Floor of the frame of a driverless tow vehicle, 38 mm above the ground. Datum: centre line (x) and outer nose face of the cover (y, rearward), in mm.
- Carries two 40 mm wide rails at x ±245 and a 24 kg battery at y 635, held by M8 rods at y 483 and 787. The head of an M8 screw at (150, 725) lets the battery seat one way round only.
- The drive unit enters from below at (0, 245); it reaches 213 from there.
- Castors hang from the rails at (±245, 245) and sweep a radius of 33.
- Rear wheels: 190 diameter, axle at y 870, 95 above the ground, from x ±299 outward.
- Tag reader at (0, 890), M5 screws at x ±50; its antenna wants 130 x 160 free of steel.
- Charging block at (-142, 890): boss 110 x 50, M6 screws 132 apart.
- Cover: inner faces at x ±358.5, y 1.5 and 1018.5, nose corners cut at 45° from x ±282. Six M6 screws at x ±338, y 190, 450 and 710, with 10.5 mm heads on 17 mm washers, 3 mm thick. It may sit 2 mm out.
- 100 a year.

The plate ties rails, battery and axle mounts together, so it is one piece of 8 mm S235, laser cut and welded to the rails. At 100 a year a cut blank needs no tool.

- The outline follows the cover 5.5 mm inside it, which leaves room for two weldments that differ.
- The cover's screw holes are 11 mm for M6, so they give 2.5 mm each way.
- A well of 225 mm radius lets the drive unit pass with 12 mm to spare. The 76 mm castor openings run into it; the rails bridge them.
- Notches 200 mm long, from x ±285 outward, clear the rear wheels.
- The reader's window is 130 x 160 mm. Only two tongues, 24 mm wide, reach in to take its screws.
- Holes for rods, key screw, reader and charging block are tapped in the plate, so nobody has to hold a nut underneath. They are drilled after welding, when the plate has stopped moving.

CAD program (build123d, mm):

```python
"""Base plate."""

import math
from build123d import *

HALF = 360
LENGTH = 1020
TOWER = 412
CHAMFER = 78
CREASE_R = 40
EDGE_R = 40
SKIN = 1.5
SHELL_GAP = 5.5
WIDE_HOLE = 11
SKIRT_BAR, SKIRT_BAR_Y, SKIRT_SCREW_X, SKIRT_SCREW_PITCH = (30, 600, 6), 450, 338, 260  # ties a side panel's lower edge to the base plate
WHEEL_D = 190
AXLE_Y = 870
BASE_T = 8
BASE_INSET = SKIN + SHELL_GAP
WELL_R = 225
PLATE_T = 12
TUBE = 40
RAIL_X = 245
CASTOR_WAY = 76
BATTERY_Y = 635
ROD_Y = 152
BATTERY_KEY = (150, 90)
READER_Y, READER, READER_PITCH = 890, 80, 100
READER_WINDOW, READER_TONGUE, READER_CORNER = (130, 160), 24, 6  # the window keeps steel away from the antenna; the reader's flanges lie on two tongues
CHARGE_X = -142
CHARGE_BOSS = (110, 50, 22)
CHARGE_SCREWS = 132
STEER_Y = 245
ROOT2 = math.sqrt(2)
NOSE = HALF - CHAMFER  # half width of the flat front
SIDES = (-1, 1)
FRAME_HALF = RAIL_X + TUBE / 2


def pair(pitch, x=0, y=0):
    return [(x + s * pitch / 2, y) for s in SIDES]


def nose_corners(inset, rear):
    half, front = HALF - inset, NOSE - inset * (ROOT2 - 1)
    side = inset + half - front
    return [(-front, inset), (front, inset), (half, side), (half, rear), (-half, rear), (-half, side)]


def nose_plan(inset, rear=TOWER):
    """The cover's outline seen from above, drawn in by inset, with the four creases of its nose rounded."""
    with BuildSketch() as plan:
        Polygon(*nose_corners(inset, rear), align=None)
        fillet(plan.vertices().filter_by(lambda v: v.Y < rear - 1), CREASE_R - inset)
    return plan.sketch


SKIRT_BAR_X = HALF - SKIN - SKIRT_BAR[0] / 2
SKIRT_BAR_HOLES = [(SKIRT_SCREW_X - SKIRT_BAR_X, k * SKIRT_SCREW_PITCH) for k in (-1, 0, 1)]
SKIRT_SCREWS = [(s * SKIRT_SCREW_X, SKIRT_BAR_Y + y) for s in SIDES for _, y in SKIRT_BAR_HOLES]
CASTORS = pair(2 * RAIL_X, 0, STEER_Y)
KEY_SCREW = (BATTERY_KEY[0], BATTERY_Y + BATTERY_KEY[1])
RODS = [(0, BATTERY_Y + s * ROD_Y) for s in SIDES]
READER_SCREWS = [(s * READER_PITCH / 2, READER_Y) for s in SIDES]
CHARGE_SCREW_AT = pair(CHARGE_SCREWS, CHARGE_X, READER_Y)


def reader_window():
    with BuildSketch() as window:
        Rectangle(*READER_WINDOW)
        Rectangle(READER_WINDOW[0], READER_TONGUE, mode=Mode.SUBTRACT)
        Rectangle(READER, READER_TONGUE)
        fillet(window.vertices(), READER_CORNER)
    return window.sketch


nose, window = nose_plan(BASE_INSET, LENGTH - BASE_INSET), reader_window()
with BuildPart() as plate:
    with BuildSketch() as plan:
        add(nose)
        fillet(plan.vertices().group_by(Axis.Y)[-1], EDGE_R - BASE_INSET)
        with Locations((0, STEER_Y)):
            Circle(WELL_R, mode=Mode.SUBTRACT)
        with Locations(*[(s * HALF, AXLE_Y) for s in SIDES]):
            RectangleRounded(2 * (HALF - FRAME_HALF - PLATE_T - 8), WHEEL_D + 10, 10, mode=Mode.SUBTRACT)
        with Locations((0, READER_Y)):
            add(window, mode=Mode.SUBTRACT)
        with Locations(*READER_SCREWS):
            Circle(5 / 2, mode=Mode.SUBTRACT)
        with Locations((CHARGE_X, READER_Y)):
            RectangleRounded(CHARGE_BOSS[0] + 2, CHARGE_BOSS[1] + 2, 7, mode=Mode.SUBTRACT)
        for places, d in ((CHARGE_SCREW_AT, 6), ([*RODS, KEY_SCREW], 8), (SKIRT_SCREWS, WIDE_HOLE), (CASTORS, CASTOR_WAY)):
            with Locations(*places):
                Circle(d / 2, mode=Mode.SUBTRACT)
    extrude(amount=BASE_T)

result = plate.part
```
